This inner panel ties fan, front trim and hinge blocks to a power unit's case. x from the centreline, y back from the panel's face, z up from the underside.
- Case inside: walls x ±51.7, floor z 0.8, lid z 40.8, both open at fan. Left flange: underside z 37, from x −49.5 outward.
- Flush M3 screws at y 5: lid x −37, −26, 0; floor x −30, −4.
- Right wall: M3 screws at y 5 and 28.5, z 7.3 and 31.3, into hinge blocks whose faces lie at x 50.7.
- Fan, 53 g: 40 square, M3 holes on a 32 square, centre x 25.3, z 20.4. Three take fan screws from behind; the upper right one takes the M3 screw that holds the trim's right end, from the front.
- Trim bosses end at y 2.5: x −41, z 26 and x −26, z 15; 2.2 screws from behind.
- Light rods, 2.6 diameter: x −46, −41, −36, z 9.8.
- Keep free: trim hook, x −12.2 to −6.6 under the lid; latch spring at the right wall, z 11.8–26.8; the hinge blocks' ears, which pass forward beside the fan panel, x 45.7–51.2, z 2.1–4.9 and 33.7–36.5, ahead of y 2.
- 200,000 yearly.

Everything here meets at right angles, so one stamping of 1.0 galvanised steel with tabs folded back does the job. Collars drawn 1 mm deep give the lid, floor and fan screws 2 mm of thread, four turns, without loose nuts.

Two tabs lie under the lid, with a gap from x −13.4 to −5.2 for the hook, and one lies on the floor. At the right, two more tabs run back along the wall. They fill the 1.0 mm between wall and hinge blocks, so the same screws clamp all three. They stay above z 27.6 and below z 11.0, which leaves the spring its way.

The fan panel is 40 wide and 41.4 high with a 36.5 opening. Two cones pressed 2.5 back meet the trim's bosses. The rods pass through 2.9 holes. The upper left corner stops at z 36.8 to pass under the flange.

The part in CadQuery (millimetres):

```python
"""Front plate."""

import cadquery as cq

W = 105
H = 41.6
T = 0.8  # sheet of base and cover
STEP = 3  # the cover's edges lie this far below its top
SEAM_Z = H - STEP - T  # where the cover lies on the base
FRONT_Y = 5
TOP_SCREWS = [(x, FRONT_Y) for x in (-37, -26, 0)]
FLOOR_SCREWS = [(x, FRONT_Y) for x in (-30, -4)]
M3, M3_CLEAR = 3, 3.4
COLLAR_H = 1
FAN = 40
FAN_PITCH = 32
FAN_X, FAN_Z = 25.3, (H - T) / 2  # midway between the underside and the cover
FAN_HOLES = [(FAN_X + i * FAN_PITCH / 2, FAN_Z + k * FAN_PITCH / 2) for i in (-1, 1) for k in (-1, 1)]
MID_Z = (T + SEAM_Z) / 2  # middle of handle and latch
BEZEL_SCREWS, BOSS_H, BOSS_SEAT = [(-41, 26), (-26, 15)], 2.5, 6
LAMP_X = (-46, -41, -36)
LAMP_Z = 9.8
LAMP_D = 2.6
PLATE_T, PLATE_R = 1, 0.8
PLATE_X, PLATE_Z = -51.5, (3.1, H - 3.1)
PLATE_FAN = (FAN_X - FAN / 2, 0.1, FAN_X + FAN / 2, H - 0.1)
PLATE_OPENING = 36.5
PLATE_LIP = 9.5  # depth of the screw tabs
TOP_TABS, FLOOR_TAB = [(-43.5, -13.4), (-5.2, 4)], (-43.5, 4)
LAMP_HOLE, BEZEL_HOLE = LAMP_D + 0.3, 2.4
BLOCK_X, BLOCK_Y, BLOCK_Z = (45.7, W / 2 - T - PLATE_T), (2, 32), (8.3, 17.2)
BLOCK_SCREW_Y, BLOCK_SCREW_Z = (FRONT_Y, 28.5), 12
EAR_T = 2.8
EAR_Z = BLOCK_Z[1] - EAR_T
SIDE_SCREWS = [(y, MID_Z + way * BLOCK_SCREW_Z) for way in (-1, 1) for y in BLOCK_SCREW_Y]
SIDE_NECK, SIDE_TAB = EAR_Z - 0.2, 16.5  # the front plate's tabs, which the blocks clamp to the wall, widen behind the ears


def bent(plane, v0, corner, u1, t=PLATE_T, r=PLATE_R):
    """Section of a sheet whose outer face runs from v0 to the corner and on to u1."""
    u, v = corner
    i = 1 if u1 > u else -1
    k = 1 if v0 > v else -1
    return (
        plane.moveTo(u, v0)
        .lineTo(u, v + k * (r + t))
        .tangentArcPoint((u + i * (r + t), v), relative=False)
        .lineTo(u1, v)
        .lineTo(u1, v + k * t)
        .lineTo(u + i * (r + t), v + k * t)
        .tangentArcPoint((u + i * t, v + k * (r + t)), relative=False)
        .lineTo(u + i * t, v0)
        .close()
    )


SHOULDER_Z = SEAM_Z - 1  # the plate's left corner passes under the base's flange

collar = (M3 + PLATE_T) / 2
fan_left, fan_low, fan_right, fan_top = PLATE_FAN
plate = (
    cq.Workplane("XZ", origin=(0, PLATE_T, 0))
    .polyline([
        (PLATE_X, PLATE_Z[0]), (fan_left, PLATE_Z[0]), (fan_left, fan_low), (fan_right, fan_low),
        (fan_right, fan_top), (fan_left, fan_top), (fan_left, PLATE_Z[1]), (TOP_TABS[0][0], PLATE_Z[1]),
        (TOP_TABS[0][0], SHOULDER_Z), (PLATE_X, SHOULDER_Z),
    ])
    .close()
    .pushPoints([(FAN_X, FAN_Z)])
    .circle(PLATE_OPENING / 2)
    .pushPoints([(x, LAMP_Z) for x in LAMP_X])
    .circle(LAMP_HOLE / 2)
    .extrude(PLATE_T)
)

for x, z in BEZEL_SCREWS:  # embossed seats for the bezel's bosses
    outside, inside = [
        cq.Workplane(obj=cq.Solid.makeCone(BOSS_SEAT / 2 + BOSS_H, BOSS_SEAT / 2, BOSS_H,
                                          cq.Vector(x, y, z), cq.Vector(0, 1, 0)))
        for y in (PLATE_T, 0)
    ]
    hole = cq.Workplane("XZ").center(x, z).circle(BEZEL_HOLE / 2).extrude(-(BOSS_H + PLATE_T))
    plate = plate.union(outside).cut(inside).cut(hole)

for (left, right), edge, z in [(tab, PLATE_Z[1], H - T) for tab in TOP_TABS] + [(FLOOR_TAB, PLATE_Z[0], T)]:
    section = bent(cq.Workplane("YZ", origin=(left, 0, 0)), edge, (0, z), PLATE_LIP)
    plate = plate.union(section.extrude(right - left))

for way in (-1, 1):
    section = bent(cq.Workplane("XY", origin=(0, 0, MID_Z + way * BLOCK_Z[0])),
                   BLOCK_Y[1], (BLOCK_X[1] + PLATE_T, 0), fan_right)
    plate = plate.union(section.extrude(way * (SIDE_NECK - BLOCK_Z[0])))
    tab = (
        cq.Workplane("YZ", origin=(BLOCK_X[1], 0, 0))
        .center(sum(BLOCK_Y) / 2, MID_Z + way * (SIDE_NECK + SIDE_TAB) / 2)
        .rect(BLOCK_Y[1] - BLOCK_Y[0], SIDE_TAB - SIDE_NECK)
        .extrude(PLATE_T)
    )
    plate = plate.union(tab)

plate = plate.cut(
    cq.Workplane("YZ", origin=(BLOCK_X[1], 0, 0)).pushPoints(SIDE_SCREWS).circle(M3_CLEAR / 2).extrude(PLATE_T)
)

for name, origin, points in [
    ("XY", (0, 0, H - T - PLATE_T - COLLAR_H), TOP_SCREWS),
    ("XY", (0, 0, T), FLOOR_SCREWS),
    ("XZ", (0, PLATE_T, 0), FAN_HOLES),
]:  # drawn and tapped collars
    collars, holes = [
        cq.Workplane(name, origin=origin).pushPoints(points).circle(radius).extrude(PLATE_T + COLLAR_H)
        for radius in (collar, M3 / 2)
    ]
    plate = plate.union(collars).cut(holes)

result = plate
```
